Upright rear member for each side frame of a knock-down stand. Heights count from the floor.

- A level top rail, 30 square outside, runs forward from its head with its axis at 748. The two should close as one corner.
- On its rear face an angle is welded on between 733 and 763. It carries the brake's rear rail.
- A round rail of 25 is welded to its front face at 110.
- Two cross braces bolt to its inner side at 232 and 700. Each M8 bolt passes sideways through the leg inside a steel sleeve of 12 outside diameter.

The load is about 500 N downward, and the user's pulling and pushing rocks the stand. It is coated after welding and lives outdoors. Please plan for 800 a year, two per stand.

Straight down the load is slight: 500 N on 217 mm² is about 2 MPa. The section follows from the corner with the top rail, so the leg is S235 square tube, 30 × 30 × 2, sawn to length.

The foot is cut square. The head is mitred at 45° through the axis at 748, so it is 763 high at the rear and 733 at the front. This closes the corner with the top rail, and leaves the full height of the rear face for the angle's weld.

Two holes of 12.2 go through both side walls at 232 and 700. They take the 12 sleeves with 0.2 of play. The sleeves carry the bolts' pull, so the 2 walls are not squeezed together when the stand is bolted up.

The part in OpenSCAD (millimetres):

```openscad
// Rear leg.

$fn = 96;

bed_z = 820;
rail_size = 40;
rail_z = -62;
rail_bottom = rail_z - rail_size / 2;
leg_size = 30;
leg_wall = 2;
leg_r = 3;
rear_seat = [45, 30, 5];
rear_seat_z = bed_z + rail_bottom - rear_seat[2];
top_rail_z = rear_seat_z + leg_size / 2;
brace_zs = [232, 700];
stand_sleeve_hole = 12.2;
rear_leg_cut = [top_rail_z, 0, -45];
eps = 0.01;

module rounded_square(size, r) {
    offset(r = r) square(size - 2 * r, center = true);
}

// A hole that starts at its place and goes down through the work.
module bore(d, depth) {
    translate([0, 0, -depth - eps]) cylinder(d = d, h = depth + 2 * eps);
}

// A length of the stand's tube along z; the cuts pass through its axis and lean toward +y by these angles.
module square_tube(length, start = 0, end = 0) {
    cut = 4 * leg_size;
    difference() {
        translate([0, 0, -leg_size])
            linear_extrude(length + 2 * leg_size)
                difference() {
                    rounded_square(leg_size, leg_r);
                    rounded_square(leg_size - 2 * leg_wall, leg_r - leg_wall);
                }
        rotate([-start, 0, 0])
            translate([-cut / 2, -cut / 2, -cut]) cube(cut);
        translate([0, 0, length]) rotate([-end, 0, 0])
            translate([-cut / 2, -cut / 2, 0]) cube(cut);
    }
}

difference() {
    square_tube(rear_leg_cut[0], rear_leg_cut[1], rear_leg_cut[2]);
    for (z = brace_zs)
        translate([leg_size / 2, 0, z]) rotate([0, 90, 0])
            bore(stand_sleeve_hole, leg_size);
}
```
